Two square steel posts carry a fire robot's sensor head up and down. We need the piece at the top of the mast that steadies them, and that also holds the upper ends of the lifting screw and its two guide rods.

Datum: centre of the front post; x to the rear.

- Posts, painted: 40 square at x = 0, 30 square at x = 134, corners rounded by 4.
- Screw end, 12 in diameter, turning: x = 70. Rods, 12: x = 102, y = ±33.
- Mast channel: inner faces at y = ±54, from x = 50 back to its web at x = 154. M5 screws come through both flanges at x = 60 and 134.
- Sheet metal in front: inner faces from y = ±23 at x = −34, widening evenly to ±63 at x = 46.

Travel 400 mm at 28 mm/s. With the head up, a jolt presses the posts sideways with 1.1 kN. Rain gets in and nobody will grease it. 60 a year.

No grease, some rain and painted posts: that asks for a plastic that slides dry and hardly swells. Acetal does, and it mills cleanly from plate. At 60 a year a mould would not pay.

One 20 mm thick piece guides everything, so posts, screw and rods keep their places relative to each other. The post openings have 0.3 mm of play on each side. A jolt of 1.1 kN on 20 mm of height and both posts' flats, 32 and 22 mm wide between the rounded corners, gives 1,100 / 1,080 = 1.0 MPa, low for acetal.

The screw's end turns in a 12.1 mm hole, so it needs no second bearing. The rods get the same hole.

In plan the piece fills the channel and narrows to 52 mm in front, where the sheet metal closes in. M5 threads in plastic need length, so the four in its edges are 17 mm deep.

The part in CadQuery (millimetres):

```python
"""Top guide. The centre of the front post, the brief's datum, is at x = 188 here; z = 0 is the underside."""

import cadquery as cq

SIDES = (-1, 1)  # left, right
CHANNEL_X = (228, 345)
CHANNEL_HALF = 57
CHANNEL_T = 3
GUIDE_T = 20
SCREW_X = 258
ROD_X = 290
ROD_Y = 33
ROD_D = 12
EDGE_SCREWS = (248, 322)
POSTS = ((188, 40), (322, 30))


def across(*points):
    """A facet that spans the middle, from its corners on the right side."""
    return [*points, *((x, -y) for x, y in points[::-1])]


CHANNEL_IN = CHANNEL_HALF - CHANNEL_T
CHANNEL_WEB = CHANNEL_X[1] - CHANNEL_T
RODS = [(ROD_X, s * ROD_Y) for s in SIDES]


def edge_holes(z):
    holes = cq.Workplane("XY")
    for side in SIDES:
        holes = holes.add(
            cq.Workplane("XZ", origin=(0, side * CHANNEL_IN, z))
            .pushPoints([(x, 0) for x in EDGE_SCREWS])
            .circle(5 / 2)
            .extrude(side * 17)
            .solids()
        )
    return holes


def lift_plan(half, rear):
    nose, waist = POSTS[0][0] - POSTS[0][1] / 2 - 7, POSTS[0][1] / 2 + 6
    return across((nose, waist), (CHANNEL_X[0] - 12, waist), (CHANNEL_X[0] + 2, half), (rear, half))


guide = (
    cq.Workplane("XY")
    .polyline(lift_plan(CHANNEL_IN, CHANNEL_WEB - 1))
    .close()
    .extrude(GUIDE_T)
    .edges("|Z")
    .fillet(5)
)
for x, size in POSTS:
    guide = guide.cut(
        cq.Workplane("XY")
        .center(x, 0)
        .rect(size + 0.6, size + 0.6)
        .extrude(GUIDE_T)
        .edges("|Z")
        .fillet(4)
    )
guide = guide.cut(
    cq.Workplane("XY")
    .pushPoints([(SCREW_X, 0), *RODS])
    .circle((ROD_D + 0.1) / 2)
    .extrude(GUIDE_T)
)
for hole in edge_holes(GUIDE_T / 2).vals():
    guide = guide.cut(cq.Workplane(obj=hole))

result = guide
```
